We need the sliding guard that closes the cup opening of a colour dispenser. Children must see through it.

Heights are from the case floor, widths from the middle.
- The opening is 124 mm wide and reaches 124 mm up.
- Shut, the guard rests on stops 25.5 mm up, just above the drip tray.
- It runs behind the front panel in grooves whose bottoms are at ±65.6 mm. Felt pads 4 mm thick stand on seats 6.4 mm behind the panel and should be squeezed by about 15 %.
- The handle has two feet, 19 mm across and 101.6 mm apart, each with an M4 screw from behind. The feet stop against the top of the opening.
- Raised, it must let a 65 mm cup onto a grate 25 mm up.
- A 6 x 3 mm magnet, near the lower left corner and clear of the groove, works a switch beside the opening.
- A child may pull outwards with 100 N.

Make 100 a year.

Clear acrylic sheet, laser cut, does the whole job in one flat piece. At 3 mm thick it leaves the felt 3.4 mm, a 15 % squeeze.

The width of 130 mm overlaps the opening by 3 mm a side and leaves 0.6 mm of play in each groove. The height of 102 mm reaches 3.5 mm above the opening when shut, so no finger gap is left.

The handle's holes are only 12.7 mm above the lower edge. The lower they sit, the higher the door rises before the feet stop it. Its edge reaches 101.8 mm, which is 76.8 mm above the grate.

In an outward pull each foot puts 50 N at 11.2 mm from the opening's edge. If only a 25 mm strip carries that, less the 4.5 mm screw hole, the stress is 560 / 30.8 = 18 MPa, about a quarter of acrylic's strength.

The magnet sits flush in a 6.3 mm through hole, 7 mm from both edges, just clear of the groove.

CAD program (FreeCAD, mm):

```python
"""Door, seen from the front: x from the middle, y up from its lower edge (25.5 mm above the case floor when shut), z forward from its rear face."""

import FreeCAD as App
import Part
from FreeCAD import Vector

SHEET = 3  # thickness of all acrylic panels
DOOR_W = 130
DOOR_R = 1
DOOR_H = 102
HANDLE_PITCH = 101.6
HANDLE_UP = 12.7
DOOR_MAGNET = (-DOOR_W / 2 + 7, 7)  # closes a reed switch when the door is shut
M4_CLEAR = 4.5
MAGNET_HOLE = 6.3

door = Part.makeBox(DOOR_W, DOOR_H, SHEET, Vector(-DOOR_W / 2, 0, 0))
corners = [
    e for e in door.Edges
    if abs(e.Vertexes[0].Z - e.Vertexes[-1].Z) > SHEET / 2
]
door = door.makeFillet(DOOR_R, corners)

holes = [
    Part.makeCylinder(M4_CLEAR / 2, SHEET, Vector(x, HANDLE_UP, 0))
    for x in (-HANDLE_PITCH / 2, HANDLE_PITCH / 2)
]
holes.append(Part.makeCylinder(MAGNET_HOLE / 2, SHEET, Vector(*DOOR_MAGNET, 0)))

result = door.cut(holes)
Part.show(result)
```
